- Turns a quarter turn of a finger lever into the stroke of a locking pin on a dividing head.
- Its axis runs crosswise. Distances are from the head's middle plane, towards the lever.
- Body: a plain 15 mm bore, open at 57 mm and ending 8 mm beyond the middle plane.
- Pin: 10 mm round, crossing at the middle plane, 10.3 mm from the shaft's axis. Its module 1 rack has a pitch line 4 mm from the pin's axis and must move 9.42 mm in 90°. The rack is 8.4 mm wide at its root. At both ends of the stroke, one of its gaps faces the shaft's axis.
- Brass pad: 4.8 mm across with a 120° cone, sprung with 24 to 30 N, at 20 mm. Seen from the lever, it presses from the left, and the pin lies below the shaft. It must hold the shaft in and mark both end positions.
- Handle: 8.03 mm shank pressed in at 68 mm, leaning 15° outward. With the pin out, it points to the right, 8° below level; it swings down to push the pin in.
- Load: 25 N at 48 mm, or 1.2 Nm. Coolant.
- 600 a year.

Moving the pin 9.42 mm in a quarter turn needs a pitch radius of 6 mm, which is 12 teeth of module 1. So few teeth would be undercut, so they are shifted outward by 0.3 mm.

Pinion, shaft and lever boss are one piece, turned from 42CrMo4. The finger's 1.2 Nm puts 1.2 / 0.006 = 200 N on the teeth. They are 14.6 mm across the tips, less than the 14.95 mm journal, so the whole shaft slides into one plain bore. The pinion's 10.5 mm length covers the rack. A 10 mm neck beside it lies just below the tooth roots, so the cutter can run out.

A groove 5 mm wide and 11 mm across takes the pad, whose sides keep the shaft from coming out. Two conical dimples in the groove's floor, 90° apart, mark the ends of the stroke.

The boss is 23 mm across and tapers by 15°, so the leaning handle meets its surface squarely.

The model, in FreeCAD:

```python
"""Pinion shaft."""

import FreeCAD as App
import Part
from FreeCAD import Vector
from math import acos, cos, degrees, pi, radians, sin, tan


def polar(r, angle):
    return Vector(r * cos(radians(angle)), r * sin(radians(angle)), 0)


WIDTH = 114
SIDE = WIDTH / 2
LEVER_TURN = 90
RACK_M, RACK_TEETH, RACK_SHIFT, RACK_PLAY = 1, 12, 0.3, 0.1
RACK_FACE = (-6, 4.5)
LEVER_BORE = 15
PAD_Y = -20
PAD_GROOVE = 11
PAD_GROOVE_W = 5
DETENT_ANGLE, DETENT_DEPTH, PAD_TIP = 120, 0.8, 1.2  # the pad's cone drops into dimples
DETENT_SLOPE = 2 * tan(radians(DETENT_ANGLE / 2))
DETENT_D = PAD_TIP + DETENT_DEPTH * DETENT_SLOPE
BOSS_D, BOSS_WAIST, BOSS_END = 23, SIDE + 8, SIDE + 22
HANDLE_AT = SIDE + 11
HANDLE_LEAN = 15
HANDLE_FIT = 8
LEVER_DROP = 8
UP = Vector(0, 0, 1)
HANDLE_SEAT = App.Placement(Vector(0, 0, HANDLE_AT), App.Rotation(Vector(0, 1, 0), 90 - HANDLE_LEAN))


def turned(*corners):
    """Revolves a half section about z. A corner is (diameter, z), or (diameter, z, chamfer)."""
    points = []
    for i, (d, z, *size) in enumerate(corners):
        corner = Vector(d / 2, 0, z)
        if size:
            for near_d, near_z, *_ in (corners[i - 1], corners[(i + 1) % len(corners)]):
                along = Vector(near_d / 2, 0, near_z) - corner
                along.normalize()
                points.append(corner + along * size[0])
        else:
            points.append(corner)
    section = Part.Face(Part.makePolygon(points + points[:1]))
    return section.revolve(Vector(0, 0, 0), UP, 360)


def tooth_gap(module, teeth, backlash, shift=0, dedendum=1.25):
    """The gap between two 20-degree involute teeth, on the x axis."""
    pitch, pressure = module * teeth / 2, radians(20)
    base, root, tip = pitch * cos(pressure), pitch + (shift - dedendum) * module, pitch + (shift + 1.4) * module
    start = max(base, root)

    def flank(r):
        roll = acos(min(1, base / r))
        half = (pi / 2 - 2 * shift * tan(pressure)) / teeth + backlash / 2 / pitch
        return polar(r, degrees(half + tan(roll) - roll - tan(pressure) + pressure))

    involute = Part.BSplineCurve()
    involute.interpolate([flank(start + (tip - start) * k / 5) for k in range(6)])
    side = [involute.toShape()]
    if root < base:
        side.append(Part.makeLine(flank(base), flank(root)))
    other_side = [edge.mirror(Vector(0, 0, 0), Vector(0, 1, 0)) for edge in reversed(side)]
    bottom, top = [Part.makeLine(p, Vector(p.x, -p.y, 0)) for p in (flank(root), flank(tip))]
    return Part.Face(Part.Wire(side + [bottom] + other_side + [top]))


def lever_boss(drop):
    boss = turned((0, SIDE + 0.5), (BOSS_D, SIDE + 0.5, 0.5), (BOSS_D, BOSS_WAIST),
                  (BOSS_D - 2 * (BOSS_END - BOSS_WAIST) * tan(radians(HANDLE_LEAN)), BOSS_END, 1), (0, BOSS_END))
    bore = Part.makeCylinder(HANDLE_FIT / 2, BOSS_D, Vector(0, 0, -1))
    seat = App.Placement(Vector(0, 0, 0), App.Rotation(UP, -drop)) * HANDLE_SEAT
    return boss.cut(bore.transformed(seat.toMatrix()))


tips, journal, neck = RACK_M * (RACK_TEETH + 2 + 2 * RACK_SHIFT), LEVER_BORE - 0.05, 10
(start, end), groove = RACK_FACE, -PAD_Y
inner, outer = groove - PAD_GROOVE_W / 2, groove + PAD_GROOVE_W / 2
shaft = turned((0, start), (tips, start, 0.5), (tips, end), (neck, end), (neck, groove - 5), (journal, groove - 5),
               (journal, inner), (PAD_GROOVE, inner), (PAD_GROOVE, outer), (journal, outer), (journal, SIDE + 1), (0, SIDE + 1))

gap = tooth_gap(RACK_M, RACK_TEETH, RACK_PLAY, RACK_SHIFT)
gap = gap.translated(Vector(0, 0, start)).extrude(UP * (end - start))
for k in range(RACK_TEETH):
    shaft = shaft.cut(gap.rotated(Vector(0, 0, 0), UP, (k + 0.5) * 360 / RACK_TEETH))

detent = Part.makeCone(0, DETENT_D / 2, DETENT_D / DETENT_SLOPE,
                       Vector(DETENT_D / DETENT_SLOPE - PAD_GROOVE / 2, 0, groove), Vector(-1, 0, 0))
for turn in (0, LEVER_TURN):  # detents for pin out and pin in
    shaft = shaft.cut(detent.rotated(Vector(0, 0, 0), UP, turn))

shaft = shaft.fuse(lever_boss(LEVER_DROP)).removeSplitter()

result = shaft
Part.show(result)
```
